- Long drive shaft through a robot's forearm, inside another turning shaft.
- Datum: rear end; distances run forward.
- Gear: bore 17, from 0 to 29, on a 5 × 5 × 20 key centred at 13.
- Needle bearing for a Ø17 journal, without an inner ring, from 32 to 48.
- Shaft around it: bore 24, from 31 to 804.
- Ball bearing 17 × 30 × 7, from 804 to 811, which comes on from the front.
- Coupling: bore 16.96, pressed on from 812 to 830.
- Torque 20 N m peak, 7 continuous, at up to 2,030 rpm, both ways. No bearing fits between the two ends.
- Demand: 60 a year.

Whirling sets the diameter, not strength. Between the bearings' middles the shaft is free over 767 mm. A solid Ø17 steel bar on that span whirls at π² / L² × √(EI / m), about 3,500 rpm, well above its 2,030. The critical speed falls in step with the diameter, so a thinner shaft would give that margin away. A thicker one would lose the 3.5 mm of air in the shaft around it.

At 20 N m the shear stress is only 21 MPa, and the shaft twists about 1.4° over its length.

Hardened and ground shafting suits it as bought. The needles run straight on the bar, and the coupling presses on to it. I saw it to 830 mm and mill one keyway, 3 mm deep, at the rear.

One place is ground: from 804 to 811 it is 0.04 mm under size. The ball bearing comes on from the front end and is bonded there, so its seat needs no press. On its way it passes 19 mm of full-size bar, where h6 shafting can be up to 0.008 mm too big for its bore. So I warm the bearing by 60 °C first, which opens it by 0.012 mm.

CAD program (FreeCAD, mm):

```python
"""Inner shaft, "A6" in the tables. Its rear end lies at z = 244 and z runs forward: take off 244 for the brief's distances."""

import FreeCAD as App
import Part
from FreeCAD import Vector

BREAK = 0.5
BOND_GAP = 0.04
KEY_W = 5
KEY_L = 20
KEY_IN_SHAFT = 3

BEARINGS = {"61903": (17, 30, 7)}
SHAFTS = {"A6": (17, 244, 1074, 257)}  # outside, from, to, key
SHAFT_BEARINGS = {"A6": ("61903", 1048)}  # the one that is bonded to it, and where it begins


def spun(points):
    """A section (radius, z) revolved about z."""
    corners = [Vector(r, 0, z) for r, z in points]
    face = Part.Face(Part.makePolygon(corners + corners[:1]))
    return face.revolve(Vector(0, 0, 0), Vector(0, 0, 1), 360)


def key_shape(d, z):
    """Where a key lies in a shaft: its floor faces x, its length runs along the shaft."""
    x = d / 2 - KEY_IN_SHAFT
    r = KEY_W / 2
    low, high = z - KEY_L / 2, z + KEY_L / 2
    a, b = Vector(x, -r, low + r), Vector(x, -r, high - r)
    c, e = Vector(x, r, high - r), Vector(x, r, low + r)
    slot = Part.Wire([
        Part.LineSegment(a, b).toShape(),
        Part.Arc(b, Vector(x, 0, high), c).toShape(),
        Part.LineSegment(c, e).toShape(),
        Part.Arc(e, Vector(x, 0, low), a).toShape(),
    ])
    return Part.Face(slot).extrude(Vector(KEY_W, 0, 0))


axis = "A6"

d, start, end, key = SHAFTS[axis]
number, seat_low = SHAFT_BEARINGS[axis]
seat_high = seat_low + BEARINGS[number][2]

# Where a shaft or stub is ground under its size for the retaining compound
seat = d - BOND_GAP

shaft = spun([
    (0, start),
    (d / 2 - BREAK, start),
    (d / 2, start + BREAK),
    (d / 2, seat_low),
    (seat / 2, seat_low),
    (seat / 2, seat_high),
    (d / 2, seat_high),
    (d / 2, end - BREAK),
    (d / 2 - BREAK, end),
    (0, end),
])

result = shaft.cut(key_shape(d, key))
Part.show(result)
```
